Dusty air rises through a floor robot's deck into a removable dust bin, and this gasket seals the joint between them. Both openings are 40 x 17 mm with 2 mm corners; measured from their common centre, another seal begins 25.5 mm to one side and a magnet's boss 14.75 mm ahead. The bin is lifted out daily, stands 2 mm above the deck when in place and is drawn down only by three pairs of small magnets, so the seal must yield easily; the yearly need is 2,000.

The magnets are small, so a firm rubber ring would hold the bin up and leak. Soft foam gives way under a small force, and a steel-rule die cuts it from sheet in one stroke.

I start from 3 mm foam, squeezed to the 2 mm gap. One third of squeeze takes up uneven mouldings and leaves the foam room to recover each day.

The hole matches the 40 x 17 mm opening, so no edge stands in the air to collect fluff. The rim is 4.5 mm wide all round, making 49 x 26 mm outside. That leaves 1 mm to the next seal and 1.75 mm to the magnet's boss. The sheet has an adhesive back and stays on the deck when the bin is lifted.

The part in CadQuery (millimetres):

```python
"""Riser gasket."""

import cadquery as cq

RISER = (-20, 20, -17, 0)  # x0, x1, y0, y1
GASKET_RIM = 4.5

width = RISER[1] - RISER[0]
length = RISER[3] - RISER[2]

opening = cq.Workplane("XY").rect(width, length).extrude(3).edges("|Z").fillet(2)

gasket = (
    cq.Workplane("XY")
    .rect(width + 2 * GASKET_RIM, length + 2 * GASKET_RIM)
    .extrude(3)
    .edges("|Z")
    .fillet(2 + GASKET_RIM)
    .cut(opening)
)

result = gasket
```
